Wanted: the sliding, toothed member that carries one finger of a small gripper. Six a year.

Datum: pinion axis and the channel's floor, with the jaws shut. x is the opening direction, z points out of the channel.

1. Pinion: module 0.8, 30 teeth, 20°, aluminium, pitch radius 12 mm.
2. Channel: aluminium, 100 mm long (x = ±50), from y = 11.15 to 19.05, 6.1 mm deep. A 2 mm cover lies on it.
3. Travel: 35 mm toward +x.
4. A slot in the cover, 6.2 mm wide at y = 16, ends at x = 48 and stops the jaw at full travel.
5. Finger: a 4 mm plate against a face at x = 6, with two M2.5 screws at y = 16, z = 14 and 21.
6. Grip: 30 N along x, at y = -33, z = 12.5.
7. Greased, indoors.

It slides in aluminium and meshes with aluminium, so I choose brass C360, nickel plated, which does not gall against it. Bar and post are milled from one block, which leaves no joint to work loose, and the teeth are cut last.

The bar is 54 x 7.8 x 6 mm. Shut, it lies from x = -41 to 13; open, from -6 to 48. It therefore stays inside the channel, and there are always at least 6 mm of teeth past the pinion's middle. The tooth gaps are cut 0.06 mm oversize at the pitch line for backlash.

The post passes through the cover's slot. It is 5.6 mm wide, with 0.3 mm free on each side, and 7 mm long, so its far face reaches the slot's end after exactly 35 mm. The grip acts 49 mm to its side and twists it: 30 N x 49 mm gives about 30 MPa in a 7 x 5.6 mm section. Two M2.5 threads run right through it.

CAD program (build123d, mm):

```python
"""Rack."""

import math
from functools import cache
from build123d import *

HORN_OUT = 3
MODULE, TEETH, BACKLASH = 0.8, 30, 0.12
PITCH_R, RACK_PITCH = MODULE * TEETH / 2, math.pi * MODULE
GUIDE_WALL = 2.5
RACK_L, RACK_T, RACK_BACK, RACK_PLAY = 54, 6, 19, 0.05
RACK_TIP = PITCH_R - MODULE
RACK_POST, RACK_POST_Y, FINGER_SCREWS = (7, 5.6, 30), 16, (19.5, 26.5)
FINGER_T = 4
JAW_PAD = (16, 30, 2)
UP = (Align.CENTER, Align.CENTER, Align.MIN)
DOWN = (Align.CENTER, Align.CENTER, Align.MAX)
X = Vector(1, 0, 0)


def facing(at, way):
    """The place of a screw or hole at a point: its head, or mouth, looks that way."""
    return Location(Plane(Vector(at), z_dir=Vector(way)))


def drill(d, depth, places):
    with Locations(*places):
        Cylinder(d / 2, depth, align=DOWN, mode=Mode.SUBTRACT)


def block(size, at, align=UP, mode=Mode.ADD):
    with Locations(at):
        Box(*size, align=align, mode=mode)


RACK_Z = HORN_OUT + GUIDE_WALL + RACK_PLAY
POST_FROM = JAW_PAD[2] + FINGER_T  # from a jaw's gripping face to its rack's post
RACK_END = POST_FROM + RACK_POST[0]


@cache
def make_rack():
    """Drawn with the jaws shut and a gap over the pinion's middle; the teeth point to -y, the finger's post stands at the +x end.

    z = 0 is the bar's underside, 0.05 above the channel's floor. The heights in RACK_POST and FINGER_SCREWS count from the face of the pinion's servo, RACK_Z below it.
    """
    slope, root = math.tan(math.radians(20)), PITCH_R + 1.25 * MODULE
    gap = lambda y: (RACK_PITCH + BACKLASH) / 4 - (y - PITCH_R) * slope
    with BuildPart() as rack:
        with BuildSketch():
            with Locations((RACK_END, RACK_BACK)):
                Rectangle(RACK_L, RACK_BACK - RACK_TIP, align=Align.MAX)
            with Locations(*[(k * RACK_PITCH, 0) for k in range(round((RACK_END - RACK_L) / RACK_PITCH), round(RACK_END / RACK_PITCH) + 1)]):
                Polygon((-gap(RACK_TIP), RACK_TIP), (gap(RACK_TIP), RACK_TIP), (gap(root), root), (-gap(root), root), align=None, mode=Mode.SUBTRACT)
        extrude(amount=RACK_T)
        block((*RACK_POST[:2], RACK_POST[2] - RACK_Z), (RACK_END - RACK_POST[0] / 2, RACK_POST_Y, 0))
        drill(2.5, RACK_POST[0], [facing((RACK_END, RACK_POST_Y, z - RACK_Z), X) for z in FINGER_SCREWS])
    return rack.part


result = make_rack()
```
